A servo stands on end between two clear acrylic plates, and this piece fills the gap beneath it, so that the case is always pushed up against the upper plate and can't rattle. The gap is 1 mm high, but shrinks to 0.5 mm under the longest cases. Measured from the lower plate's centre, the case covers 19.5 to 56 mm outward and is 20 mm wide; a slot in the plate starts at 47.5 mm. The push should be about 45 N at the nominal gap and must stay near 150 N at the smallest, or the plates bend too far. It must stay put while the servo is lowered from above. Yearly need: 1,800, for indoor use.

A rigid shim would fit only one case length, so the piece has to be a soft spring. Microcellular polyurethane sheet does this and keeps pushing when it stays squeezed. The sheet is self-adhesive, which holds the pad while the servo comes down, and a laser cuts it without a die.

It is 1.5 mm thick when free. The nominal gap squeezes it by a third, and the longest case by two thirds, so it still has somewhere to go.

The outline is 18 × 20 mm with 1 mm corners. That is 359 mm², so 45 N means 0.125 MPa on the foam. The width stays 1 mm inside the case on each side, and the 20 mm length fits between the case's inner end and the slot. The forces at both gaps are estimates to be tested with the chosen sheet.

CAD program (build123d, mm):

```python
"""Servo pad. At its free thickness.

The origin is the middle of its underside, which lies 37 mm outward from the lower plate's centre
and midway across the case's width; y runs inward, so the pad covers 27 to 47 mm outward.
"""

from build123d import *

CUSHION_W = 18
CUSHION_L = 20
CUSHION_T = 1.5
CUSHION_CORNER = 1

with BuildPart() as pad:
    with BuildSketch():
        RectangleRounded(CUSHION_W, CUSHION_L, CUSHION_CORNER)
    extrude(amount=CUSHION_T)

result = pad.part
```
